Design the right-hand wall of a desk's case, 200 a year. Take y from the case front and z from the floor. It stands between a front post ending at y = 40 and a rear post starting at y = 360, both 40 mm thick, and lies flush with their outer faces. The top rests on it at z = 908. In front it must slope in a straight line from y = 40, z = 770 to y = 253, z = 908, where a solid edging strip is fixed. Inside, it supports two drawer runners at z = 373–403 and 530–560, each with about 80 N, and the deck with the housing under it at z = 687–738, with 150 N. These three can be made to reach past its inner face. The lower edge shows and may come down to z = 310. Room humidity runs from 35 to 65%.

Solid cherry 320 mm deep would move about 3.5 mm in a year between two posts that hold it, so the side is 18 mm plywood veneered in cherry, routed from sheet. The runners, the housing and the deck's edge sit in three grooves 6 mm deep and 0.2 mm over their height. They bear on wood instead of hanging on glue, and 12 mm of the panel stays behind them.

8 mm dowels locate everything else: three into each post, two up into the top, and two square to the slope for the edging. The lower edge is scalloped between about 328 and 342 mm, which leaves some 30 mm of panel under the lowest groove. Bare, this edge would show its plies, so 0.6 mm cherry veneer is glued along it before the case is assembled. The panel is routed 0.6 mm short there, and the veneer brings it to the modelled line.

The model, in FreeCAD:

```python
"""Side right. Origin on the inner face, under the front of the case."""

import FreeCAD as App
import Part
from FreeCAD import Vector

DEPTH = 400
HEIGHT = 926
DECK = 744
POST = 40
DECK_T = 22
SIDE_T, TOP_T = 18, 18
SPAN = DEPTH - 2 * POST
UNDER_TOP, UNDER_DECK = HEIGHT - TOP_T, DECK - DECK_T
HOUSED = 6
FIT = 0.2
DECK_TONGUE = 16  # cut to size, whatever the deck's thickness
EAR = 331
APRON_TOP, DIVIDER_T, DRAWER_PITCH = 391, 18, 157
SIDE_SCALLOP = [(0, 328), (100, 342), (SPAN / 2, EAR)]  # the finished edge, with its 0.6 mm veneer
DRAWER_Z = [APRON_TOP, APRON_TOP + DRAWER_PITCH]
LOPER_RAIL_Z = DRAWER_Z[1] + DRAWER_PITCH - DIVIDER_T
GUIDE_H = 12
DOWEL_D, DOWEL_L, TOP_DOWEL_IN = 8, 35, 11
FRONT_DOWEL_Z = [440, 590, 665]
REAR_DOWEL_Z = [460, 620, 840]
TOP_DOWEL_Y = [285, 330, 380]
SLOPE = 33
HINGE_OUT = 1.5
FLAP = App.Placement(Vector(0, -HINGE_OUT, DECK), App.Rotation(Vector(1, 0, 0), SLOPE))
REBATE, BODY_Y, FLAP_GAP = 14, 270, 1.5  # the flap's body enters the case, and its lip covers the gap
FRAME_T = 15
OPENING = BODY_Y + FLAP_GAP
BED = FLAP * App.Placement(Vector(0, 0, REBATE - FRAME_T), App.Rotation())  # the slope of sides and posts
LIPPING_Y = (OPENING + HINGE_OUT) / 2
LIPPING_DOWELS, LIPPING_DOWEL_IN = [-70, 70], 9


def block(x, y, z):
    """A box between three pairs of faces."""
    return Part.makeBox(x[1] - x[0], y[1] - y[0], z[1] - z[0], Vector(x[0], y[0], z[0]))


def dowel_holes(points, inward, length=DOWEL_L / 2):
    """Cutters that go into the wood from points on a face."""
    return [Part.makeCylinder(DOWEL_D / 2, length + 1, p, inward) for p in points]


def both(half):
    """A row of points from the middle outward, with its mirror image."""
    return [(-x, y) for x, y in half[::-1] if x] + half


scallop = [Vector(0, DEPTH / 2 + y, z) for y, z in both(SIDE_SCALLOP)]
curve = Part.BSplineCurve()
curve.interpolate(scallop)
outline = Part.makePolygon(
    [scallop[-1], Vector(0, DEPTH - POST, UNDER_TOP), Vector(0, POST, UNDER_TOP), scallop[0]]
)
side = Part.Face(Part.Wire([curve.toShape()] + outline.Edges)).extrude(Vector(SIDE_T, 0, 0))

above_bed = block((-2 * DEPTH, 2 * DEPTH), (-2 * DEPTH, 2 * DEPTH), (0, HEIGHT))
above_bed.Placement = BED
side = side.cut(above_bed)

for low, high in [(z - DIVIDER_T, z + GUIDE_H) for z in DRAWER_Z] + [(LOPER_RAIL_Z, UNDER_DECK + DECK_TONGUE)]:
    side = side.cut(block((0, HOUSED), (0, DEPTH), (low, high + FIT)))  # housings

holes = (
    dowel_holes([Vector(SIDE_T / 2, POST, z) for z in FRONT_DOWEL_Z], Vector(0, 1, 0))
    + dowel_holes([Vector(SIDE_T / 2, DEPTH - POST, z) for z in REAR_DOWEL_Z], Vector(0, -1, 0))
    + dowel_holes(
        [Vector(SIDE_T / 2, y, UNDER_TOP) for y in TOP_DOWEL_Y[:-1]],
        Vector(0, 0, -1),
        DOWEL_L - TOP_DOWEL_IN,
    )
    + dowel_holes(
        [BED.multVec(Vector(SIDE_T / 2, LIPPING_Y + y, 0)) for y in LIPPING_DOWELS],
        BED.Rotation.multVec(Vector(0, 0, -1)),
        DOWEL_L - LIPPING_DOWEL_IN,
    )
)
for hole in holes:
    side = side.cut(hole)

result = side
Part.show(result)
```
